Design the end flange of a printed, water-filled shell. A sanitary clamp pulls it against a matching flange, with a soft gasket between.

- Datum: the gasket face; the shell lies behind it.
- Clamp: ISO 2852 size 38, for a flange of 50.5 mm with a 2.85 mm rim and a 20 degree back.
- Gasket: 47 mm outside, 2.5 mm thick when free, with a bead of 1.5 mm radius on a 43.5 mm circle. It must be squeezed to 2 mm and no further, however hard the clamp is tightened.
- A silicone sleeve of 34.6 mm passes through.
- The shell's socket is 38.5 mm across and 4.2 mm deep; its floor is 12.7 mm behind the datum.
- Loads: about 1.7 kN from the clamp; 0.033 MPa of water inside.
- Eight a year.

The clamp's force goes through this ring every time the joint is opened and shut, so I want a tough plastic with true faces. I turn it from ABS bar; eight a year need no mould.

The squeeze is limited by a land outside the gasket, from 48 to 50.5 mm across and 1 mm proud of the gasket face. Two such lands meet when the gasket is at 2 mm, a squeeze of 20 %, and carry the rest of the clamp's force: 1.7 kN on 193 mm² is 9 MPa.

A groove of 1.6 mm radius takes the bead with 0.1 mm to spare. The bore is 34.8 mm, just clear of the sleeve. The neck is 38.1 mm, which leaves 0.2 mm all round for glue in the socket, and its end has a 0.4 mm lead-in. Water pushes it out with 38 N, about 0.1 MPa on the bond.

The part in FreeCAD (millimetres):

```python
"""Ferrule."""

import math

import FreeCAD as App
import Part
from FreeCAD import Vector

LEAD_IN = 0.4
FLANGE_D, RIM, TAPER = 50.5, 2.85, 20
GROOVE_D, GROOVE_R = 43.5, 1.6
NECK_D, NECK_BORE, FERRULE_L = 38.1, 34.8, 12.7
JOINT_GAP = 2  # between the two gasket faces, with the clamp tight
LAND_BORE = 48  # outside this, the rims meet and stop the squeeze; a wing nut at 0.5 N m puts 9 MPa on them


def outline(*points):
    """A closed outline of (radius, z) points, to revolve about z."""
    corners = [Vector(r, 0, z) for r, z in points]
    return Part.Face(Part.makePolygon(corners + corners[:1]))


def taper_z(radius):
    """Height of a flange's back over its face."""
    return RIM + (FLANGE_D / 2 - radius) * math.tan(math.radians(TAPER))


FLANGE = [(LAND_BORE / 2, 0), (LAND_BORE / 2, -JOINT_GAP / 2), (FLANGE_D / 2, -JOINT_GAP / 2), (FLANGE_D / 2, RIM)]

profile = outline(
    (NECK_BORE / 2, 0),
    *FLANGE,
    (NECK_D / 2, taper_z(NECK_D / 2)),
    (NECK_D / 2, FERRULE_L - LEAD_IN),
    (NECK_D / 2 - LEAD_IN, FERRULE_L),
    (NECK_BORE / 2, FERRULE_L),
)
part = profile.revolve(Vector(0, 0, 0), Vector(0, 0, 1), 360)
part = part.cut(Part.makeTorus(GROOVE_D / 2, GROOVE_R))

result = part
Part.show(result)
```
